- Closes the front of a machine base that houses mains electronics.
- Datum: middle of the frame's front face, at bench level; x right, y forward, z up.
- Frame: a cross member lies behind y = 0 for |x| up to 270, with grooves for M4 nuts at z = 65 and 85. The frame ends at |x| = 310.
- Floor: its upper face is at z = 19.2. Its front edge lies at y = 1.2 beyond |x| = 170, and slants out to y = 28.2 at |x| = 100, straight between. The panel's outer face follows this edge. At each side the floor turns up, with an inside radius of 1.2 mm, into a wall whose inner face is at |x| = 310 and which reaches forward to y = 1.2.
- Above: lids beyond |x| = 143, and the bed's frame between them. The undersides of both are at z = 95.
- An earth lead with an M4 ring tag arrives behind x = 0, z = 80.
- Loads: knocks and handling only. It must come off for service.
- 300 a year.

The floor's edge sets the plan: a 200 mm flat nose, two slanting cheeks and two wings against the frame. One strip of 1.21 mm DC01 gives all five faces with four bends of about 21°, so there are no seams to weld. It is laser-cut, folded and powder coated.

The strip is 75 mm high. It stands 0.6 mm above the floor and ends 0.2 mm below the lids and the bed's frame, so none has to be forced. Each wing stops 0.3 mm short of the floor's side wall. Its lower corner is rounded to a 2 mm radius, which clears the bend under that wall by 0.7 mm. A square corner would clear it by only 0.1 mm, and the powder coats on the two parts would fill that.

Two 4.5 mm holes in each wing, at x = ±220, take M4 screws into the two grooves. Four screws then free the panel from the frame, with its earth lead still on. Unplug the mains first; if the lead is taken off too, it goes back on before the plug does. A fifth hole at x = 0, z = 80 takes the earth stud. The inner face is masked there, because powder coat would insulate the tag.

CAD program (build123d, mm):

```python
"""Front panel. Origin at the middle of the nose's outer face, which is y = 28.2, z = 57.3 from the brief's datum.
Here x runs along the panel, y down and z back toward the frame."""

import math
from build123d import *

THIN = 1.21
CLEAR = {2: 2.4, 3: 3.4, 4: 4.5, 5: 5.5}
FRAME_X = 290
BASE_TOP = 95
BASE_MID = BASE_TOP - 20
HALF_WIDTH = FRAME_X + 20
TRAY_Z = 18
FLOOR = TRAY_Z + THIN
NOSE_OUT, NOSE_IN, NOSE_DEEP, PANEL_ZS = 170, 100, 27, (FLOOR + 0.6, BASE_TOP - 0.2)
PANEL_SCREW_X = 220
PANEL_STUD_Z = 80
UP = (0, 0, 1)
SIDES = (-1, 1)
FROM_EDGE = (Align.CENTER, Align.MIN)


def holes(d, points):
    """Round holes in the sketch that is being drawn."""
    with Locations(*points):
        Circle(d / 2, mode=Mode.SUBTRACT)


def fold(origin, toward, inside, width, t, angle=90):
    """Adds a bend of radius t at an edge of a sheet; gives the plane of the leg that follows."""
    edge = Plane(origin, Vector(toward).cross(Vector(inside)), inside)
    hinge = Axis(edge.from_local_coords((0, 0, math.copysign(1.5 * t, angle) + t / 2)), edge.x_dir * math.copysign(1, angle))
    section = Face(Wire.make_polygon([edge.from_local_coords((x * width / 2, 0, z * t)) for x, z in ((-1, 0), (1, 0), (1, 1), (-1, 1))]))
    add(Solid.revolve(section, abs(angle), hinge))
    return Plane(Vertex(edge.origin).rotate(hinge, abs(angle)).center(), edge.x_dir, edge.z_dir.rotate(Axis((0, 0, 0), hinge.direction), abs(angle)))


height, slant = PANEL_ZS[1] - PANEL_ZS[0], math.degrees(math.atan2(NOSE_DEEP, NOSE_OUT - NOSE_IN))
half_tan = math.tan(math.radians(slant / 2))
with BuildPart() as panel:
    with BuildSketch():
        Rectangle(2 * (NOSE_IN - 2 * THIN * half_tan), height)
        holes(CLEAR[4], [(0, sum(PANEL_ZS) / 2 - PANEL_STUD_Z)])  # earth stud
    extrude(amount=THIN)
    for s in SIDES:
        cheek = fold((s * (NOSE_IN - 2 * THIN * half_tan), 0, 0), (s, 0, 0), UP, height, THIN, slant)
        run = math.hypot(NOSE_DEEP, NOSE_OUT - NOSE_IN) - 3 * THIN * half_tan
        with BuildSketch(cheek):
            Rectangle(height, run, align=FROM_EDGE)
        extrude(amount=THIN)
        wing = fold(cheek.from_local_coords((0, run)), cheek.y_dir, cheek.z_dir, height, THIN, -slant)
        start = abs(wing.origin.X)
        with BuildSketch(wing) as face:
            Rectangle(height, HALF_WIDTH - 0.3 - start, align=FROM_EDGE)
            fillet(face.vertices().group_by(Axis.Y)[-1].sort_by(Axis.X)[::s][0], 2)  # the lower corner, clear of the floor's bend
            holes(CLEAR[4], [(s * (z - sum(PANEL_ZS) / 2), PANEL_SCREW_X - start) for z in (BASE_MID - 10, BASE_MID + 10)])
        extrude(amount=THIN)

result = panel.part
```
